A sweeper's pole starts with a 21 mm aluminium tube, and its head offers a plastic neck. This part joins them for good, and a pull rod runs through it.

Measure along the pole from the roof of the head. The neck has a hexagonal hole with flats to left and right, 15 mm across flats at 0 and 15.5 mm at its mouth, 23 mm up; its corner radii are 2 mm. There is a countersunk hole for an M3 screw in each side, 12 mm up. The tube stands on the mouth and is reamed to 19 mm for 32 mm.

The rod is 4 mm wire. Its flat eye, 7.8 mm wide sideways and 1.6 mm thick, has to be threaded through. At 12 mm up, the rod then swings up to 3 mm fore and aft.

Loads: 38 N m of bending at the mouth, 2.5 N m of twist, 150 N of push or pull. Yearly need: 30,000.

It has to be stiff, hollow and two different shapes at its ends, which suits a die casting in aluminium A380.

The lower end is a hexagon 0.05 mm larger than its hole and drafted to match, so its flats take up twist and bending without play. Its corners are rounder than the hole's, so only the flats touch. The shoulder at 23 mm takes the push. Two M3 screws, tapped in at 12 mm, only keep it in.

The upper end is a spigot 30 mm long and 19.1 mm across, pressed into the 19 mm tube. Two pockets about 1 mm deep, 15 mm above the shoulder, take dimples punched in the tube.

Inside, an oval waist of 11 x 8.2 mm lets the eye through and leaves the rod room to swing. It widens both ways, so two cores can draw out. The hexagon is the weak section: 38 N m / 306 mm³ is about 124 MPa, against a yield near 160.

The model, in CadQuery:

```python
"""Tube foot. Joins stub tube and socket. Its hexagon sits tight in the neck and carries the pole's twist; two screws keep it in."""

import math
import cadquery as cq

DRAFT = 0.6
SOCKET_TOP = 23
CROSS_SCREW_AT = 12
SOCKET_AF = 15
SOCKET_CORNER = 2
PEG_TIGHT = 0.05
CROSS_SCREW = dict(d=3, length=6, head=6.72)  # ISO 10642 M3, one on each side
FOOT_SPIGOT_L, FOOT_BORE, FOOT_WEB, PASSAGE_L, PASSAGE_W = 30, 14, 4, 11, 8.2
TUBE_D = 21
SEAT_D = 19
TIGHT = 0.1
LEAD = 0.4
LEAD_L = 1.5
DEEP_DIMPLE = dict(r=2.5, depth=1, turn=90)
FOOT_DIMPLE_END = 15


def turned(*corners):
    """A solid of revolution about z, from its corners (radius, z)."""
    return cq.Workplane("XZ").polyline(corners).close().revolve(360, (0, 0, 0), (0, 1, 0))


def core(d, start, end, draft=DRAFT, tip=0):
    """A drafted bore along z that is d across at its start and widens toward its end; tip rounds its floor."""
    wide = d / 2 + abs(end - start) * math.tan(math.radians(draft))
    bore = turned((0, start), (d / 2, start), (wide, end), (0, end))
    if tip:
        bore = bore.faces("<Z" if end > start else ">Z").edges().fillet(tip)
    return bore


def hexagon(af, start, end, corner=0.3):
    """A drafted hexagon along z, flats toward x, that is af across at its start and widens toward its end."""
    r = af / 2 / math.cos(math.radians(30))
    points = [(r * math.cos(math.radians(a)), r * math.sin(math.radians(a))) for a in range(30, 390, 60)]
    section = cq.Sketch().polygon(points + points[:1]).vertices().fillet(corner)
    return cq.Workplane("XY", origin=(0, 0, start)).placeSketch(section).extrude(end - start, taper=-DRAFT)


def dimples(z, r, depth, turn, wall=(TUBE_D - SEAT_D) / 2):
    """Two opposite dimples as balls: what the tube's wall pushes aside, or without a wall the punch itself."""
    return (
        cq.Workplane("XY", origin=(0, 0, z))
        .polarArray(TUBE_D / 2 + r - depth, turn + 90, 360, 2)
        .sphere(r + wall)
    )


def passage(end):
    """The oval passage from its waist to end, widening on the way."""
    return (
        cq.Workplane("XY", origin=(0, 0, CROSS_SCREW_AT))
        .slot2D(PASSAGE_L, PASSAGE_W, 90)
        .extrude(end - CROSS_SCREW_AT, taper=-2)
    )


tapped = True

spigot, top = (SEAT_D + TIGHT) / 2, SOCKET_TOP + FOOT_SPIGOT_L
web = SOCKET_TOP + FOOT_WEB

# The rod's eye passes the oval waist, and the rod swings in it.
foot = (
    hexagon(SOCKET_AF + PEG_TIGHT, 0, SOCKET_TOP, SOCKET_CORNER + 0.5)
    .union(turned((0, SOCKET_TOP), (spigot, SOCKET_TOP), (spigot, top - LEAD_L), (spigot - LEAD, top), (0, top)))
    .cut(passage(0))
    .cut(passage(web))
    .cut(core(FOOT_BORE, web, top, 1.5, tip=1))
    .cut(dimples(SOCKET_TOP + FOOT_DIMPLE_END, **DEEP_DIMPLE))
)
if tapped:
    foot = foot.cut(
        cq.Workplane("YZ")
        .center(0, CROSS_SCREW_AT)
        .circle(CROSS_SCREW["d"] / 2)
        .extrude(SOCKET_AF, both=True)
    )

result = foot
```
